A screw's nut drives this part of a robot tool changer forward, to push six 6.5 mm steel balls outward. Heights are from the housing's face, when locked.

- Balls: height 6.8, centres at radius 10.6 when locked, within 9.0 after 4.7 of return.
- A steel plate with an 18 mm bore guides the part. The plate's underside, at −3, must stop it after 1.4 more forward travel. A cap closes the bore from 11 up; a 13.4 mm recess in its underside, up to 12.4, leaves room for the part's front.
- A fixed 13 mm nose stands inside, up to −0.4, on a floor at −11.5. Full return is 4.8.
- Nut: 6.525 across; flange 8.5 × 1, back face at 4.7.
- A fixed 2.5 mm pin at radius 8.5 reaches up to −3.6 and must prevent turning.
- A 4 mm key crosses at −6.65, 148° clockwise from the pin, seen from the front.
- A 2 × 1 magnet opposite the pin, at −5, faces Hall switches.

Thrust is 165 N, at most 275 N. Without power the balls must stay out. 500 a year.

Point contact with the balls decides the material. Each takes 165 / 6 = 27.5 N of thrust. On a 12° taper with friction of 0.1 that becomes 27.5 / 0.306 = 90 N, or about 3.2 GPa. At 275 N it would be 150 N and about 3.8 GPa, still below the 4.2 GPa allowed in ball bearings at rest, which leaves a lasting dent of about 1/10,000 of the ball's diameter. So the part is 100Cr6, turned, slotted, hardened and ground.

The track has three surfaces. A 30° ramp lifts the balls, and after 4.7 of return lets them in to radius 8.93. A 14.4 mm cylindrical land follows; balls resting on it can't push the part back. The 12° taper then clamps and takes up tolerance.

Behind the track a 17.9 band slides in the bore. A 20 mm flange at −4.4 makes the forward stop. The skirt, bored to 13.4, passes over the fixed nose and ends at −6.5, which leaves 0.2 mm above the floor at full return.

Slots 2.6 and 4.6 wide clear the pin and the key over the whole stroke. The magnet sits in a flat, and stands 0.2 proud of it.

The part in CadQuery (millimetres):

```python
"""Cam."""

from math import cos, radians, tan
import cadquery as cq

CHANNEL_DEEP = 3
LEAD_IN = 0.3
BOSS_BORE = 18
BALL_Z = 6.8
BALL_R = 10.6
BALL_D = 6.5
STROKE = 4.8
RESERVE = 1.4
CAM_FRONT, CAM_BACK, CAM_BAND_Z, SKIRT_END, SKIRT_BORE = 10.4, 4.7, 2.6, -6.5, 13.4
CAM_D, CAM_LAND_D, CAM_RAMP_Z = BOSS_BORE - 0.1, 14.4, 8
CAM_RAMP, CAM_TAPER, CAM_TAPER_END = 30, 12, 3.5  # angles of the ramp that lifts the tool and of the taper that clamps it
CAM_TAPER_Z = BALL_Z + (BALL_R - CAM_LAND_D / 2 - BALL_D / 2 / cos(radians(CAM_TAPER))) / tan(radians(CAM_TAPER))
FLANGE_D, FLANGE_Z, FLANGE_FLAT = 20, -CHANNEL_DEEP - RESERVE, 8.7  # the forward stop, against the lock plate; its flat passes the Hall switches
FLAT_TOP = -3.6  # the flat runs on past the magnet, which stands proud of the steel
GUIDE_SLOT_W = 2.6
GUIDE_SLOT_Z = 1.5
MAGNET_HOLE = 2.1
MAGNET_Z = -5
MAGNET_R = 7.9
NUT_D = 6.5
NUT_FLANGE_D = 8.5
NUT_FLANGE_H = 1
NUT_SEAT, NUT_RECESS_D = CAM_BACK + NUT_FLANGE_H, NUT_FLANGE_D + 0.6  # the flange is sunk into the cam
DRIVE_A = 282  # the magnet's direction in the housing; in this program it is +x
COLLAR_H = 0.5
BEARING_W = 3
NOSE_FRONT = -0.4
FRONT_BEARING_Z = NOSE_FRONT - BEARING_W
RELEASE_A = 314
RELEASE_SLOT_W = 4.6
CROWN_T = 0.65
TOOTH_H = 0.6
RELEASE_MESH = 1.5
CROWN_FRONT = FRONT_BEARING_Z - COLLAR_H
CROWN_ROOT = CROWN_FRONT - CROWN_T
RELEASE_Z = CROWN_ROOT - TOOTH_H - RELEASE_MESH  # height of the release key's axis
RELEASE_TURN, RELEASE_SLOT_Z = RELEASE_A - DRIVE_A, RELEASE_Z + STROKE + RELEASE_SLOT_W / 2


def turned(profile):
    """The half section of a turned piece from (radius, z) points; a third number rounds that corner."""
    points = [p[:2] for p in profile]
    section = cq.Sketch().polygon([*points, points[0]])
    for r, z, radius in (p for p in profile if len(p) == 3):
        section = section.reset().vertices(cq.selectors.NearestToPointSelector((r, z, 0))).fillet(radius)
    return section.reset()


CAM_TRACK = [(CAM_LAND_D / 2 - (CAM_FRONT - CAM_RAMP_Z) * tan(radians(CAM_RAMP)), CAM_FRONT), (CAM_LAND_D / 2, CAM_RAMP_Z), (CAM_LAND_D / 2, CAM_TAPER_Z),
             (CAM_LAND_D / 2 + (CAM_TAPER_Z - CAM_TAPER_END) * tan(radians(CAM_TAPER)), CAM_TAPER_END)]  # ramp, safety land, locking taper; all run in molybdenum grease
CAM_PROFILE = [(NUT_D / 2, CAM_FRONT), *CAM_TRACK, (CAM_D / 2, CAM_BAND_Z), (CAM_D / 2, FLANGE_Z), (FLANGE_D / 2, FLANGE_Z), (FLANGE_D / 2, SKIRT_END + LEAD_IN), (FLANGE_D / 2 - LEAD_IN, SKIRT_END),
               (SKIRT_BORE / 2 + LEAD_IN, SKIRT_END), (SKIRT_BORE / 2, SKIRT_END + LEAD_IN), (SKIRT_BORE / 2, CAM_BACK, 0.5), (NUT_RECESS_D / 2, CAM_BACK), (NUT_RECESS_D / 2, NUT_SEAT, 0.25),
               (NUT_D / 2 + LEAD_IN, NUT_SEAT), (NUT_D / 2, NUT_SEAT + LEAD_IN)]

cam = cq.Workplane("XZ").placeSketch(turned(CAM_PROFILE)).revolve(360, (0, 0, 0), (0, 1, 0))
cam = cam.cut(
    cq.Workplane("XY", origin=(FLANGE_FLAT, 0, FLAT_TOP - FLANGE_D))
    .box(FLANGE_D, FLANGE_D, FLANGE_D, centered=(False, True, False))
)
for angle, width, end in ((180, GUIDE_SLOT_W, GUIDE_SLOT_Z), (RELEASE_TURN, RELEASE_SLOT_W, RELEASE_SLOT_Z)):  # for the guide pin and the release key
    cam = cam.cut(
        cq.Workplane("XY", origin=(0, 0, end - FLANGE_D))
        .box(FLANGE_D, width, FLANGE_D, centered=(False, True, False))
        .rotate((0, 0, 0), (0, 0, 1), angle)
    )
cam = cam.cut(cq.Workplane("YZ", origin=(MAGNET_R, 0, MAGNET_Z)).circle(MAGNET_HOLE / 2).extrude(4))

result = cam
```
